What it does: joins a thin control rod to the elevator horn of a model aeroplane, and lets the factory trim the elevator.

- Horn: a 3 mm ball on a slim stalk. The link must snap on by hand, swivel freely and come off for service.
- Rod: 0.8 mm steel wire with a rolled thread, 0.2 mm pitch and 7 mm long. Its axis passes through the ball's centre, and its end lies 6.5 mm from there at the middle setting.
- The ball works on a lever of 8.3 mm about the hinge; trim steps should be under 1°.
- Worst pull or push along the rod: 3.8 N.
- The setting must not creep under motor vibration.
- Outdoors; 100,000 a year.

The ring has to open and close again, so I choose PA6, which is tough enough to snap repeatedly.

The ring is 5 mm across and 1.6 mm thick, with a spherical seat of 3.06 mm. At its faces the seat narrows to 2.6 mm, so the 3 mm ball must spread it by 0.4 mm. A 1 mm slit opposite the shank lets it do so. When the rod pulls, the two arms share 3.8 N: 1.9 × 2 mm on a section of 0.25 mm³ is about 15 MPa. The thin ring also leaves the stalk room to tilt.

The shank is 2.6 mm thick and ends 11.5 mm from the ball. Its plain 0.7 mm bore, held to +0.01/−0.05, lets the wire form its own thread and so lock itself. The bore is 7 mm deep and the rod enters 5 mm, which leaves 2 mm for adjustment. Half a turn is 0.1 mm, or 0.7°. In the tool one slide forms the bore.

The part in CadQuery (millimetres):

```python
"""Ball link."""

import cadquery as cq

BALL_D = 3
LINK_RING = 5
LINK_T = 1.6
LINK_SHANK = 2.6
LINK_L = 11.5
LINK_BORE, LINK_DEEP, LINK_SLIT = 0.7, 7, 1


def make_ball_link():
    """Its slit ring springs over the horn's ball; the shank runs along +x and screws onto the pushrod."""
    shank = (
        cq.Workplane("YZ", origin=(LINK_L, 0, 0))
        .circle(LINK_SHANK / 2)
        .extrude(-(LINK_L - LINK_RING / 2 - 0.5))
    )
    neck = cq.Workplane("XY").box(2, LINK_SHANK - 0.6, LINK_T).translate((LINK_RING / 2, 0, 0))
    slit = cq.Workplane("XY").box(LINK_RING, LINK_SLIT, LINK_T).translate((-LINK_RING / 2, 0, 0))
    return (
        cq.Workplane("XY")
        .cylinder(LINK_T, LINK_RING / 2)
        .union(neck)
        .union(shank)
        .cut(cq.Workplane("XY").sphere(BALL_D / 2 + 0.03))
        .cut(slit)
        .cut(cq.Workplane("YZ", origin=(LINK_L, 0, 0)).circle(LINK_BORE / 2).extrude(-LINK_DEEP))
    )


result = make_ball_link()
```
